Job: hold the lift gearmotor of a pallet shuttle, which lies with its shaft across the lane, and let its first chain be tensioned. The second chain has a tensioner of its own.

Datum: the gearbox's mounting face, its axis, and the seat below it.

- Gearbox: body 115 in diameter, pilot 80, four M10 threads on a 100 circle at 45°. The axis is 72.4 above the seat.
- Seat: flat steel with M8 threads 25.7 and 55.7 behind the mounting face, 70 to each side of the axis.
- Needed movement: 4 mm each way along the lane.
- The first chain's near side runs 22 outside the mounting face.
- Loads: 245 N m about the shaft; two opposed chain pulls of 3.2 kN, 22.5 apart; 13.5 kg of gearmotor.
- Dry store, −30 °C; 400 a year.

An angle does this job: the upright takes the gearbox's face and the foot runs back under its body, where the threads are. At 400 a year it is laser-cut and bent once from 6.35 mm S235, then zinc plated. A casting would need a pattern and machining for the same two faces.

The foot is 170 mm wide, so that the screws stand 140 apart and see only 245 / 0.14 = 1.75 kN per pair. Its four slots are 9 mm wide and give 4 mm each way along the lane, which tensions the first chain without shims.

The upright has an 80.3 mm hole for the pilot and four 11 mm holes. It keeps the full width up to 28 mm, above the bend, and then tapers to 117 mm, just wider than the gearbox. With 6.35 mm outside the mounting face it stays well clear of the first chain.

The part in CadQuery (millimetres):

```python
"""Lift bracket.

The upright's outer face lies at x = 0, 6.35 outside the gearbox's mounting face; the gearbox's axis lies at y = 0 and the seat at z = 0.
"""

import math
import cadquery as cq

T2 = 1.9
T3 = 3.04
T5 = 4.76
T6 = 6.35
T10 = 9.53
BEND_R = {T2: 2, T3: 3.2, T5: 5, T6: 8}  # inside radius for each gauge
CLEAR = {3: 3.4, 4: 4.5, 5: 5.5, 6: 6.6, 8: 9, 10: 11, 12: 13.5}  # clearance holes
HIGH_Z = 85
KEY_10 = (10, 8, 5)
DRIVE_Z = HIGH_Z
LIFT_GEAR = dict(side=1, x=296, y=-230, d=115, flange=115, length=148, pilot=80, circle=100, screw=10, shaft=32, out=80, key=KEY_10, key_l=70, ratio=160)
BRACKET_W, FOOT_L, FOOT_SCREWS, CHAIN_TAKE_UP = 170, 77, (32, 62, 70), 8  # screws: twice from the upright's outer face, once from the axis
PAD_Z = T3 + T10


def square(side):
    return [(u * side / 2, v * side / 2) for u in (-1, 1) for v in (-1, 1)]


def gear_screws(gear):
    return square(gear["circle"] / math.sqrt(2))


gear = LIFT_GEAR

axis_z, cheek = DRIVE_Z - PAD_Z, gear["flange"] / 2 + 1
bend = T6 + BEND_R[T6]
top, waist = axis_z + cheek, bend + 14

foot = (
    cq.Workplane("XZ")
    .moveTo(-FOOT_L, 0)
    .lineTo(-bend, 0)
    .tangentArcPoint((0, bend), relative=False)
    .lineTo(0, waist)
    .lineTo(-T6, waist)
    .lineTo(-T6, bend)
    .tangentArcPoint((-bend, T6), relative=False)
    .lineTo(-FOOT_L, T6)
    .close()
    .extrude(BRACKET_W / 2, both=True)
)
upright = (
    cq.Workplane("YZ")
    .polyline([(-BRACKET_W / 2, waist), (BRACKET_W / 2, waist), (cheek, top), (-cheek, top)])
    .close()
    .extrude(-T6)
    .edges("|X and >Z")
    .fillet(20)
)
gear_holes = (
    cq.Workplane("YZ", origin=(0, 0, axis_z))
    .circle(gear["pilot"] / 2 + 0.15)
    .pushPoints(gear_screws(gear))
    .circle(CLEAR[gear["screw"]] / 2)
    .extrude(-T6)
)
foot_slots = (
    cq.Workplane("XY")
    .pushPoints([(-back, way * FOOT_SCREWS[2]) for back in FOOT_SCREWS[:2] for way in (-1, 1)])
    .slot2D(CHAIN_TAKE_UP + CLEAR[8], CLEAR[8], 90)
    .extrude(T6)
)

result = foot.union(upright).cut(gear_holes).cut(foot_slots)
```
